Design the bearing carrier on the front of a robot's wrist, in which the gripper's barrel rolls endlessly. It closes a gear case whose front is a rounded square of 82 mm with 30 mm corners and four M3 threads, each in a lug of 5 mm radius, at (±30.5, ±35) from the roll axis. Two 6806 bearings (30 × 42 × 7) carry the barrel; measured from the case's front, the barrel's shoulder and its gear put their outer faces 18 mm ahead and 7 mm behind. Three M3 posts for the roll motor's plate screw in from behind at (-16, ±26) and (24, 25). The gripper holds 5 kg, 273 mm ahead of the case, or 15 kg when it hangs straight down. Rain must stay out of the joint with the case. Yearly need: 40.

The side load sets the bearings' duty. Their centres are 18 mm apart, so 49 N at 273 mm gives the front one 49 × 276.5 / 18 = 753 N. Both seats must therefore be in line, and I turn the piece from 6061 and mill only the flange's outline.

A rib with a 38 mm bore stays between the seats. Each bearing is pressed against it from its own end, to a 0.02 mm interference. When 15 kg hangs from the gripper, the gear's hub pulls the rear bearing against this rib, so no glue or clip carries the load.

The sleeve has 3 mm of wall round the bearings. Ahead of the 4 mm flange it swells to 74 mm and tapers back to 48 mm, which stiffens the overhang and gives depth for the posts' threads. The hole at (24, 25) just breaks through the taper at its end, so its post needs sealant. The flange follows the case, with a lug of 5 mm radius at each screw; flange sealant closes the joint.

The model, in CadQuery:

```python
"""Wrist nose. The roll axis is y, which points ahead, with x to the right and z up; the case's front is y = 42."""

from math import hypot
import cadquery as cq

CLEAR = {2: 2.4, 2.5: 2.9, 3: 3.4, 4: 4.5, 5: 5.5, 6: 6.6, 8: 9}
PRESS = 0.02
LEAD_IN = 0.5
B6806 = (30, 42, 7)
WRIST_HALF = 41
WRIST_Y = (-44, 42)
WRIST_ROUND = 30
NOSE_SCREWS, NOSE_LUG_R = [(x, z) for x in (-30.5, 30.5) for z in (-35, 35)], 5
NOSE_T, NOSE_END, ROLL_BEARINGS_Y = 4, 60, (35, 53)
ROLL_POSTS = [(-16, 26), (-16, -26), (24, 25)]


def case_front():
    """The workplane on the case's front. Its coordinates are (x, z), and its normal points back."""
    return cq.Workplane("XZ", origin=(0, WRIST_Y[1], 0))


def turned(*section):
    """Revolves a section of (radius, y) about the roll axis."""
    return cq.Workplane("XY").polyline(section).close().revolve(360, (0, 0, 0), (0, 1, 0))


def wrist_front(thickness):
    """The rounded square case of the roll gear, with a lug for each screw of the nose."""
    corner = WRIST_HALF - WRIST_ROUND

    def beside_lug(edge):
        x, z = abs(edge.Center().x), abs(edge.Center().z)
        return min(x, z) > corner + 1 and abs(hypot(x - corner, z - corner) - WRIST_ROUND) < 0.01

    lugs = case_front().pushPoints(NOSE_SCREWS).circle(NOSE_LUG_R).extrude(-thickness)
    return (
        case_front()
        .rect(2 * WRIST_HALF, 2 * WRIST_HALF)
        .extrude(-thickness)
        .edges("|Y")
        .fillet(WRIST_ROUND)
        .union(lugs)
        .edges("|Y")
        .filter(beside_lug)
        .fillet(5.5)
    )


def make_wrist_nose():
    (inner, outer), (_, d, width), start = ROLL_BEARINGS_Y, B6806, WRIST_Y[1]
    hub_r, bore_r, seat_r = d / 2 + 3, d / 2 - 2, (d - PRESS) / 2

    nose = turned(
        (0, inner), (hub_r, inner), (hub_r, start), (37, start), (37, start + NOSE_T + 3),
        (hub_r, NOSE_END), (0, NOSE_END),
    )
    # A bore with a bearing seat at each end, and a chamfer at each mouth.
    bore = turned(
        (0, inner), (seat_r + LEAD_IN, inner), (seat_r, inner + LEAD_IN), (seat_r, inner + width),
        (bore_r, inner + width), (bore_r, outer),
        (seat_r, outer), (seat_r, NOSE_END - LEAD_IN), (seat_r + LEAD_IN, NOSE_END), (0, NOSE_END),
    )
    screws = case_front().pushPoints(NOSE_SCREWS).circle(CLEAR[3] / 2).extrude(-NOSE_T)
    posts = case_front().pushPoints(ROLL_POSTS).circle(3 / 2).extrude(-8)

    return wrist_front(NOSE_T).union(nose).cut(bore).cut(screws).cut(posts)


result = make_wrist_nose()
```
